A cymbal's tilting joint needs a second lock that also keeps its axle from sliding out. The screw sits radially in an M6 thread that runs from 8 to 16.5 mm from the joint's axis, in a zinc housing. The axle has a groove 6.6 mm wide with its floor 6.5 mm from the axis, and it turns in a bore of 8 mm radius. If the main lock works loose, the screw alone must hold 2.6 N m. It is turned with a drum key, 5.5 mm square, at about 2 N m. Sweat and stage handling call for a plated surface; 6,000 are needed a year.

The tip does the work, so the head must never touch the housing. A shank of 11.5 mm from the groove's floor puts the head's underside 18 mm from the axis, 1.5 mm outside the rim. No collar is needed under it.

At 2 N m an M6 thread pushes with about 2 / (0.2 x 6 mm) = 1.67 kN. Friction under the tip and on the far side of the bore holds 0.15 x 1.67 x (6.5 + 8) = 3.6 N m. Backed off half a turn, the tip rises only 0.5 mm and stays in the groove, with 0.3 mm of room on each side, so the axle turns but cannot leave.

The head is a 5.5 mm square, 6.5 mm high, with its corners rounded to 7 mm. Headed from C10C wire, the screw gets its square in the die; the thread is then rolled and given a thin chrome plate.

The model, in OpenSCAD:

```openscad
// Rim screw. Its origin is at the head's underside, 18 mm from the joint's axis, and z points outward.

$fn = 96;

KEY_AF = 5.5;
KEY_D = 7;
KEY_H = 6.5;
RIM_SCREW_L = 11.5;

d = 6;
length = RIM_SCREW_L;

eps = 0.01;

function shank(d, length) =
    [[0, -length], [d / 2 - 0.6, -length], [d / 2, 0.6 - length], [d / 2, 0]];

// Radius and height of a key screw's head before its square is formed.
function key_head() =
    [[KEY_D / 2, 0.3], [KEY_D / 2, KEY_H - 0.8], [KEY_D / 2 - 0.8, KEY_H], [0, KEY_H]];

module turned(points) {
    rotate_extrude()
        polygon(points);
}

module square_cutter() {
    linear_extrude(KEY_H + eps)
        difference() {
            circle(r = KEY_D);
            square(KEY_AF, center = true);
        }
}

module screw() {
    difference() {
        turned(concat(shank(d, length), key_head()));
        square_cutter();
    }
}

screw();
```
